A servo motor's shaft must pass 19.1 N m from rotor to coupling, with 490 N of belt pull at -25 and 98 N along it, at up to 5000 rpm; 12,000 a year. All positions are in mm rearward from the mounting face: the tip at -45 with 40 usable at 24 h6, an 8 x 7 x 36 key and an M8 thread, a 30 mm lip seal about 0, a 30 x 16 bearing from 6 that locates the shaft both ways, and a 20 x 14 bearing from 134. The rotor core, of punched sheets whose 25 mm bore scatters by some hundredths, lies from 34 to 114 between two 4 mm rings bored 24.965; a 13 mm long brake hub, bore 16 with a 5 mm key, starts at 163 and passes 8 N m, and the encoder sits on a 1:10 taper, 9 mm at 181 and 10 long, drawn on by an M4 screw.

The diameters step down on both sides of a 36 mm collar at 22 to 30, so parts press on from either end. C45 turns well and can be induction hardened under the seal. Strength is no problem: the rear bearing's 150 N on 111 mm bends a 24.4 mm relief behind the collar with 12 MPa, and 19.1 N m twists it with 7, together equal to 16 MPa in tension. The weakest section is the keyed hub seat, which the brake's 8 N m twists with 11 MPa, equal to 19 in tension; C45 yields at about 300.

The front bearing sits between the collar and a circlip groove of 28.6. Both journals are 0.01 mm over size.

A smooth press fit cannot follow a scattered bore. The core seat is therefore ground to 25.035 at its ends, which centre core and rings, and its middle 30 mm carries a straight knurl between two run-outs: DIN 82 RAA, pitch 0.5, 25.2 over the crests. Plain at 25.035, this length would not drive the core dependably: it would grip a 25 mm bore by only 0.035, which the scatter can use up, while the crests are 0.2 larger than that bore. The length is turned to 24.95, half a pitch under the crests, and rolled before the core goes on. The front ring must be on its seat before the knurl is rolled: it can only come from the rear, and crests 0.235 larger than its bore would score and stretch it and spoil its grip. Shallow reliefs let the grinding wheel run out at the shoulders.

The coupling's keyway is 4 deep and open at the tip, and the hub's is 3 deep. A circlip groove of 15.2 keeps the hub. Both ends have 60 degree centres, because the shaft is ground between them.

The model, in build123d:

```python
"""Shaft."""

import math
from functools import cache
from build123d import *

PITCH = {2.5: 0.45, 3: 0.5, 4: 0.7, 5: 0.8, 8: 1.25}
DRILL_POINT = 140
LEAD_IN = 0.5
BEARING_GRIP = 0.01  # k5 on both journals
KEY_GRIP = 0.02  # both keyways are P9
CORE_GRIP = 0.035
FLANGE_T = 10
SPIGOT_L = 6
FRONT_BEARING, FRONT_BEARING_Z = (30, 62, 16), 6  # 6206, the fixed bearing
RETAINER_Z = FRONT_BEARING_Z + FRONT_BEARING[2]
HOUSING_L = 130
SHIELD_Z = FLANGE_T + HOUSING_L
REAR_BEARING = (20, 47, 14)
REAR_BEARING_Z = SHIELD_Z - SPIGOT_L
STACK_Z = 34
CORE_SEAT_D = 25
MAGNET_L = 40
MAGNET_ROWS = 2
CORE_L = MAGNET_ROWS * MAGNET_L
BALANCE_T = 4
SHAFT_D, SHAFT_OUT, SHAFT_USABLE, SHAFT_FILLET, SHAFT_CHAMFER = 24, 45, 40, 1, 0.6
KEY, KEYWAY_DEEP, END_M, END_THREAD, END_SINK = (8, 7, 36), 4, 8, 16, 9.2
COLLAR_D, NECK_D, RELIEF = 36, 19.6, (2, 0.3)
FRONT_CLIP = dict(groove=28.6, t=1.5, lug=5, back=3.5, hole=2, wide=4, gap=4.2)  # DIN 471 30
HUB_CLIP = dict(groove=15.2, t=1, lug=3.7, back=2.2, hole=1.7, wide=3.4, gap=3.3)  # DIN 471 16
CLIP_PLAY = 0.1
KNURL_D, KNURL_PITCH, KNURL_L = 25.2, 0.5, 30  # straight knurl DIN 82 RAA, rolled once the front ring is on: it drives the rotor's core, which the ground lands beside it centre
KNURL_Z = STACK_Z + (CORE_L - KNURL_L) / 2
HUB_SEAT_D, HUB_PLAY, HUB_Z, HUB_L, HUB_KEY, HUB_KEYWAY_DEEP = 16, 0.02, 163, 13, (5, 5, 12), 3
TAPER_D, TAPER_Z, TAPER_L, TAPER = 9, 181, 10, 0.1  # 1:10 seat of the encoder
TAIL_M = 4
TAIL_THREAD = 9
TAIL_SINK = 5.4
SHAFT_END = TAPER_Z + TAPER_L


def tan(degrees):
    return math.tan(math.radians(degrees))


def outline(corners, plane=Plane.XY):
    """A closed outline; a corner's third number is its radius."""
    with BuildSketch(plane) as flat:
        Polygon(*[corner[:2] for corner in corners], align=None)
        for x, y, radius in (corner for corner in corners if len(corner) == 3):
            fillet(flat.vertices().sort_by_distance((x, y, 0))[0], radius)
    return flat.sketch


def half_section(*corners):
    """An outline in radius and height, to be revolved about z."""
    return outline(corners, Plane.XZ)


def drilled_depth(size, thread):
    return round(thread + 1.5 * PITCH[size] + 0.1, 1)


@cache
def blind_hole(d, deep, size=0, thread=0):
    """The room of a drilled hole, from z = 0 down, tapped with size to the depth of thread."""
    tapped = [(d / 2, -thread), (size / 2, -thread), (size / 2, 0)] if size else [(d / 2, 0)]
    with BuildPart() as room:
        revolve(half_section((0, 0), (0, -deep - d / 2 / tan(DRILL_POINT / 2)), (d / 2, -deep), *tapped), Axis.Z)
    return room.part


def tapped_hole(size, thread):
    return blind_hole(size - PITCH[size], drilled_depth(size, thread), size, thread)


def facing(points, z, way):
    """Places on the plane z whose own z points to the rear (1) or to the front (-1)."""
    return [Location((x, y, z), (0 if way > 0 else 180, 0, 0)) for x, y in points]


def shaft_front():
    """Corners of the shaft from the output end to the collar."""
    out, journal, shoulder = SHAFT_D / 2, (FRONT_BEARING[0] + BEARING_GRIP) / 2, SHAFT_USABLE - SHAFT_OUT
    return [(out - SHAFT_CHAMFER, -SHAFT_OUT), (out, SHAFT_CHAMFER - SHAFT_OUT), (out, shoulder, SHAFT_FILLET), (journal - SHAFT_CHAMFER, shoulder), (journal, shoulder + SHAFT_CHAMFER),
            (journal, RETAINER_Z), (COLLAR_D / 2 - 0.3, RETAINER_Z), (COLLAR_D / 2, RETAINER_Z + 0.3)]


def taper_radius(z):
    """Of the shaft's seat and of the encoder's hub."""
    return (TAPER_D - TAPER * (z - TAPER_Z)) / 2


def shaft_rear():
    """Corners of the shaft from the encoder's taper to the collar."""
    journal, core, collar = (REAR_BEARING[0] + BEARING_GRIP) / 2, (CORE_SEAT_D + CORE_GRIP) / 2, STACK_Z - BALANCE_T
    tip, hub, neck = taper_radius(SHAFT_END - 0.3), (HUB_SEAT_D - HUB_PLAY) / 2, NECK_D / 2
    journal_end, core_end = REAR_BEARING_Z + REAR_BEARING[2], STACK_Z + CORE_L + BALANCE_T
    return [(tip - 0.3, SHAFT_END), (tip, SHAFT_END - 0.3), (TAPER_D / 2, TAPER_Z), (hub - LEAD_IN, TAPER_Z), (hub, TAPER_Z - LEAD_IN), (hub, HUB_Z),
            (neck - 0.3, HUB_Z), (neck, HUB_Z - 0.3), (neck, journal_end + 1), (journal, journal_end), (journal, REAR_BEARING_Z), (core - 0.5, REAR_BEARING_Z),
            (core - 0.2, REAR_BEARING_Z - 0.3), (core - 0.2, core_end + 2), (core, core_end), (core, collar), (COLLAR_D / 2 - 0.3, collar), (COLLAR_D / 2, collar - 0.3)]


SHAFT_GROOVES = {"front clip": (FRONT_CLIP["groove"], FRONT_BEARING_Z - FRONT_CLIP["t"] - CLIP_PLAY, FRONT_CLIP["t"] + CLIP_PLAY),
                 "front journal": (FRONT_BEARING[0] - 2 * RELIEF[1], RETAINER_Z - RELIEF[0], RELIEF[0]),
                 "core seat": (CORE_SEAT_D - 2 * RELIEF[1], STACK_Z - BALANCE_T, RELIEF[0]),
                 "knurl and run-outs": (CORE_SEAT_D - 2 * RELIEF[1], KNURL_Z - RELIEF[0], KNURL_L + 2 * RELIEF[0]),  # the knurl is added between its run-outs
                 "rear journal": (REAR_BEARING[0] - 2 * RELIEF[1], REAR_BEARING_Z, RELIEF[0]),
                 "hub clip": (HUB_CLIP["groove"], HUB_Z + HUB_L, HUB_CLIP["t"] + CLIP_PLAY)}


def keyseat(r, z):
    """A plane on the side of the keys: its x runs rearward, its z points outward."""
    return Plane((-r, 0, z), x_dir=(0, 0, 1), z_dir=(-1, 0, 0))


def knurl_corners():
    """Crests and roots of the knurl's 90 degree teeth, in turn."""
    teeth = round(math.pi * KNURL_D / KNURL_PITCH)
    radii, step = (KNURL_D / 2, (KNURL_D - KNURL_PITCH) / 2), math.pi / teeth
    return [(radii[k % 2] * math.cos(k * step), radii[k % 2] * math.sin(k * step)) for k in range(2 * teeth)]


with BuildPart() as shaft:
    revolve(half_section((0, -SHAFT_OUT), *shaft_front(), *shaft_rear()[::-1], (0, SHAFT_END)), Axis.Z)
    for d, z, wide in SHAFT_GROOVES.values():
        revolve(half_section((d / 2, z), (COLLAR_D, z), (COLLAR_D, z + wide), (d / 2, z + wide)), Axis.Z, mode=Mode.SUBTRACT)
    extrude(outline(knurl_corners(), Plane.XY.offset(KNURL_Z)), KNURL_L, dir=(0, 0, 1))
    with BuildSketch(keyseat(SHAFT_D / 2 - KEYWAY_DEEP, -SHAFT_OUT)):
        SlotOverall(2 * KEY[2], KEY[0] - KEY_GRIP)
    with BuildSketch(keyseat(HUB_SEAT_D / 2 - HUB_KEYWAY_DEEP, HUB_Z + HUB_L / 2)):
        SlotOverall(HUB_KEY[2], HUB_KEY[0] - KEY_GRIP)
    extrude(amount=KEY[1], mode=Mode.SUBTRACT)
    for z, way, size, thread, sink in ((-SHAFT_OUT, -1, END_M, END_THREAD, END_SINK), (SHAFT_END, 1, TAIL_M, TAIL_THREAD, TAIL_SINK)):
        with Locations(*facing([(0, 0)], z, way)):
            add(tapped_hole(size, thread), mode=Mode.SUBTRACT)
            Cone(0, sink / 2, sink / 2 / tan(30), align=(Align.CENTER, Align.CENTER, Align.MAX), mode=Mode.SUBTRACT)  # 60 degree centre

result = shaft.part
```
